Each thigh pad of an exosuit hangs from the belt on two straps. Each strap ends in a plastic ring, and your part joins that ring to the pad.

The ring is a rectangular loop for 25 mm webbing. Its lower bar is 3 mm thick and lies parallel to the pad's face, close above the cloth. Measure everything downward from that bar, in line with its strap: the two straps come down across the pad at a slant, about 47° and 61° from the vertical. The pad's outer cloth can be sewn anywhere below it. The ring must be free to turn on its bar as the thigh swings forward by up to 60°.

The pad weighs 0.3 kg and two of these share it; tugs while dressing come on top. It sees sweat and rubbing, and nothing hard may face the leg. We need 200 a year.

A folded piece of 25 mm polyester webbing, 1.5 mm thick, does this job with no hard parts. It is cut hot, so the ends don't fray, and takes about 75 mm of webbing.

One ply runs 36 mm up the pad to the ring's bar, wraps it closely, and comes back down on the outside. The last 22 mm lie flat on the first ply and are bar-tacked to it. That closes an eye round the bar. No stitch passes through the plastic, and the ring can still turn. The inner ply is longer than the returned end, so the tab can also be sewn to the pad below the doubled part, where it is only one layer thick.

CAD program (FreeCAD, mm):

```python
"""Ring tab. The origin is at the lower end of the inner ply, in the middle of its thickness; x runs up the tab and z away from the pad. The middle of the ring's bar is at x = 36, z = 2.25."""

import math

import FreeCAD as App
import Part
from FreeCAD import Vector

WEB_T = 1.5
SEAM = 0.05
PLY = WEB_T + SEAM
WEB = 25
EYE_R = 3.75
RING_WIRE = 3
RING_R = (RING_WIRE + WEB_T) / 2


def polar(radius, angle):
    a = math.radians(angle)
    return Vector(radius * math.cos(a), 0, radius * math.sin(a))


def strap_side(width, steps, offset):
    """The edges of one face of the strap, seen from its side, and the two ends of that line."""
    place = Vector(0, -width / 2, 0)
    heading = 0
    first = last = place + polar(offset, 90)
    edges = []
    for run, angle, radius in steps:
        place = place + polar(run, heading)
        start = place + polar(offset, heading + 90)
        edges.append(Part.LineSegment(last, start).toShape())
        last = start
        if angle:
            reach = radius if angle > 0 else -radius
            centre = place + polar(reach, heading + 90)
            middle = centre + polar(offset - reach, heading + angle / 2 + 90)
            heading += angle
            last = centre + polar(offset - reach, heading + 90)
            edges.append(Part.Arc(start, middle, last).toShape())
            place = centre - polar(reach, heading + 90)
    return edges, first, last


def strap_solid(width, thick, steps):
    lower, lower_first, lower_last = strap_side(width, steps, -thick / 2)
    upper, upper_first, upper_last = strap_side(width, steps, thick / 2)
    far_end = Part.LineSegment(lower_last, upper_last).toShape()
    near_end = Part.LineSegment(upper_first, lower_first).toShape()
    outline = Part.Wire(lower + [far_end] + upper[::-1] + [near_end])
    return Part.Face(outline).extrude(Vector(0, width, 0))


def eye(run, way, radius=EYE_R, lean=20, tail=9):
    """Runs to a bar, wraps it, and comes back to be sewn down."""
    a = math.radians(lean)
    back = (radius * (1 + math.cos(a)) - EYE_R * (1 - math.cos(a)) - PLY) / math.sin(a)
    # run, angle, radius
    return (run, way * (180 + lean), radius), (back, -way * lean, EYE_R), (tail, 0, 0)


RING_TAB = eye(36, 1, RING_R, tail=22)

result = strap_solid(WEB, WEB_T, RING_TAB)
Part.show(result)
```
